Hanging under the shoulder bearing of a vacuum robot's arm, this pulley turns the arm with up to 12 N m from an HTD 5M belt 15 mm wide. The bearing's inner ring has its underside 18 mm above the belt's middle, with a 20 mm bore and six M3 threads on a 28 mm circle, and a fixed 16 mm shaft runs through. The driving pulley has 30 teeth, turns equally fast and has its only rim below the belt, from 8.5 mm under the middle, though the two may differ by 1 mm in height; the belt is already in place when this pulley is lowered into it through a 51.5 mm opening, and 150 a year must work at 1e-6 mbar and survive bakes at 80 °C. The belt is 285 mm long and runs round both pulleys, 65 mm apart, with a 22 mm idler on its back midway; the teeth are to mesh when the arm stands 35° behind the line of the two axes.

The pulley has to pass a 51.5 mm opening and drop into a waiting belt. With 30 teeth, for equal speed, it is 46.6 mm across the tips. Its single rim is 51 mm across and sits on top, so the teeth enter the belt freely and the rim follows last.

The rim stands 1 mm off the 15 mm teeth. With the driving pulley's lower rim this leaves 17 mm for the belt, enough for the 1 mm by which the pulleys may differ.

A neck 34 mm across rises to the bearing, where a 2 mm spigot of 19.98 mm centres it. Six vented M3 x 25 screws from below hold it, so that their holes trap no air. Counterbores 6 mm deep let them reach 4.5 mm into the ring. Each carries 12 / (6 × 0.014) = 143 N of the peak torque, which the clamped joint passes by friction. The 17 mm bore clears the fixed shaft by 0.5 mm.

It is turned from 6061-T6, and the grooves are milled.

CAD program (build123d, mm):

```python
"""Right shoulder pulley."""

import math
from build123d import *

SHOULDER_X = 65
FOLD = 35  # degrees by which the arm stands behind the line of the two pulleys' axes
SHAFT_PLAY = 0.02  # a shaft is so much under the bores on it
TURRET_TOP = 601
TURRET_TEETH = 30
TURRET_BELT = 285
INNER_BELT_Z = 574
JOINT_BEARING = dict(bore=20, outside=70, width=12, pitch=41.5, roller=4.8)
JOINT_INNER_CIRCLE = 28
JOINT_SEAT = 9
IDLER_D = 22
STEM_D = 16
PITCH, PITCH_LINE, BELT_BACK = 5, 0.57, 1.17
GROOVE_R, GROOVE_H, GROOVE_FLARE, GROOVE_TIP = 1.56, 2.16, 7, 0.48  # the floor's radius, the depth, degrees a flank, and the radius at the tips
RIM_T, RIM_H, RIM_NECK = 1.5, 2.2, 40
WIDE_BELT = 15
WIDE_FACE = 17
CLEARANCE = {1.6: 1.8, 2: 2.4, 3: 3.4, 4: 4.5, 5: 5.5, 6: 6.6}
COUNTERBORE = {2: 4.2, 3: 5.8, 4: 7.5, 5: 9.5, 6: 11}
LOW = (Align.CENTER, Align.CENTER, Align.MIN)
HIGH = (Align.CENTER, Align.CENTER, Align.MAX)
FLIP = Rot(180, 0, 0)
CUT = Mode.SUBTRACT


def circle(d, count, start=0):
    return [(d / 2 * math.cos(a), d / 2 * math.sin(a)) for a in (math.radians(start + 360 * k / count) for k in range(count))]


def below(points, z):
    return [Pos(x, y, z) * FLIP for x, y in points]


def turned(profile, zero=0, mode=Mode.ADD):
    """Revolves (diameter, height) about z; a third size is the radius of that corner. The height zero becomes z = 0."""
    with BuildSketch(Plane.XZ, mode=Mode.PRIVATE) as section:
        Polygon(*[(d / 2, z - zero) for d, z, *_ in profile], align=None)
        for d, z, r in (corner for corner in profile if len(corner) > 2):
            fillet(section.vertices().sort_by_distance((d / 2, z - zero))[0], r)
    revolve(section.sketch, Axis.Z, mode=mode)


def disc(d, z0, z1, at=(0, 0), mode=Mode.ADD):
    with Locations((*at, z0)):
        Cylinder(d / 2, z1 - z0, align=LOW, mode=mode)


def slab(outline, z0, z1, mode=Mode.ADD):
    extrude(outline.moved(Pos(0, 0, z0)), z1 - z0, dir=(0, 0, 1), mode=mode)


def span(width, middle=0):
    return (middle - width / 2, middle + width / 2)


def clear(mouths, m, depth, sink=0):
    """A screw's clearance hole, counterbored if sink is given."""
    with Locations(*mouths):
        Cylinder(CLEARANCE[m] / 2, depth, align=HIGH, mode=CUT)
        if sink:
            Cylinder(COUNTERBORE[m] / 2, sink, align=HIGH, mode=CUT)


def pitch_r(teeth):
    return teeth * PITCH / (2 * math.pi)


def tip_r(teeth):
    return pitch_r(teeth) - PITCH_LINE


def toothed(teeth, face, rims, phase=0):
    """Teeth about z = 0, a groove at the angle phase, and a rim below (-1), above (1) or both."""
    (x0, y0, _), (x1, y1, _) = (Vector(x, GROOVE_R).rotate(Axis.Z, GROOVE_FLARE) for x in (0, GROOVE_H))
    with BuildSketch(mode=Mode.PRIVATE) as groove:
        with BuildLine():
            ThreePointArc((x0, y0), (-GROOVE_R, 0), (x0, -y0))
            Polyline((x0, -y0), (x1, -y1), (x1, y1), (x0, y0))
        make_face()
    with BuildSketch(mode=Mode.PRIVATE) as wheel:
        Circle(tip_r(teeth))
        with PolarLocations(tip_r(teeth) - GROOVE_H + GROOVE_R, teeth):
            add(groove.sketch, mode=CUT)
        fillet([v for v in wheel.vertices() if math.hypot(v.X, v.Y) > tip_r(teeth) - 0.1], GROOVE_TIP)
    necked = face == WIDE_FACE
    slab(wheel.sketch.rotate(Axis.Z, phase), *span(WIDE_BELT if necked else face))
    if necked:
        disc(RIM_NECK, *span(face))
    for side in rims:
        disc(2 * (tip_r(teeth) + RIM_H), *span(RIM_T, side * (face + RIM_T) / 2))


def belt_legs(wheels):
    """The pitch line, anticlockwise round wheels (x, y, radius; negative on the belt's back): (length, point at s along and h outside it)."""
    normals = []
    for (x0, y0, r0), (x1, y1, r1) in zip(wheels, wheels[1:] + wheels[:1]):
        normals.append(math.atan2(y1 - y0, x1 - x0) - math.acos((r0 - r1) / math.hypot(x1 - x0, y1 - y0)))
    legs = []
    for k, (x, y, r) in enumerate(wheels):
        on, off, (x1, y1, r1) = normals[k - 1], normals[k], wheels[(k + 1) % len(wheels)]

        def wrap(s, h, x=x, y=y, r=r, a=on):
            return (x + (r + h) * math.cos(a + s / r), y + (r + h) * math.sin(a + s / r))

        def run(s, h, x=x, y=y, r=r, a=off):
            return (x + (r + h) * math.cos(a) - s * math.sin(a), y + (r + h) * math.sin(a) + s * math.cos(a))

        legs.append((abs(r) * (math.copysign(1, r) * (off - on) % math.tau), wrap))
        legs.append((math.sqrt((x1 - x) ** 2 + (y1 - y) ** 2 - (r - r1) ** 2), run))
    return legs


def belt_length(wheels):
    return sum(length for length, _ in belt_legs(wheels))


def mesh_angle(wheels, k, first=0):
    """The way from the middle of wheel k to one of the belt's teeth, of which the first lies so far along."""
    legs, length = belt_legs(wheels), belt_length(wheels)
    x, y = legs[2 * k][1]((first - sum(leg for leg, _ in legs[:2 * k])) % (length / round(length / PITCH)), 0)
    return math.degrees(math.atan2(y - wheels[k][1], x - wheels[k][0]))


def two_wheels(teeth, second):
    return [(0, 0, pitch_r(teeth[0])), (*second, pitch_r(teeth[1]))]


def idled_wheels(teeth, centres, length, idler_x):
    """Root pulley, tip pulley, and the idler where it takes up a belt of that length."""
    y0, y1 = 0, 2 * IDLER_D
    for _ in range(30):
        y = (y0 + y1) / 2
        wheels = two_wheels(teeth, (centres, 0)) + [(idler_x, y, -IDLER_D / 2 - BELT_BACK)]
        y0, y1 = (y, y1) if belt_length(wheels) > length else (y0, y)
    return wheels


TURRET_WHEELS = idled_wheels((TURRET_TEETH, TURRET_TEETH), SHOULDER_X, TURRET_BELT, SHOULDER_X / 2)
TURRET_TOOTH = pitch_r(TURRET_TEETH) * math.radians(180 - mesh_angle(TURRET_WHEELS, 0))  # a tooth lies in the driving pulley's groove at 180 degrees
JOINT_SCREWS = circle(JOINT_INNER_CIRCLE, 6)
JOINT_GRIP = 4.5  # of a screw in a joint bearing's inner ring


def joint_spigot(z, way):
    """Centres a piece in a joint bearing's inner ring, whose face is at z."""
    d = JOINT_BEARING["bore"] - SHAFT_PLAY
    turned([(0, z), (d, z), (d, z + 1.6 * way), (d - 0.8, z + 2 * way), (0, z + 2 * way)])


teeth = TURRET_TEETH
face = WIDE_FACE
neck = TURRET_TOP - JOINT_SEAT - INNER_BELT_Z
screw = 25
phase = mesh_angle(TURRET_WHEELS, 1, TURRET_TOOTH) - FOLD
rim = 1

with BuildPart() as pulley:
    toothed(teeth, face, (rim,), phase)
    disc(34, 0, neck)
    joint_spigot(neck, 1)
    Hole((STEM_D + 1) / 2)
    under = face / 2 + RIM_T
    clear(below(JOINT_SCREWS, -under), 3, neck + under, neck + under + JOINT_GRIP - screw)

result = pulley.part
```
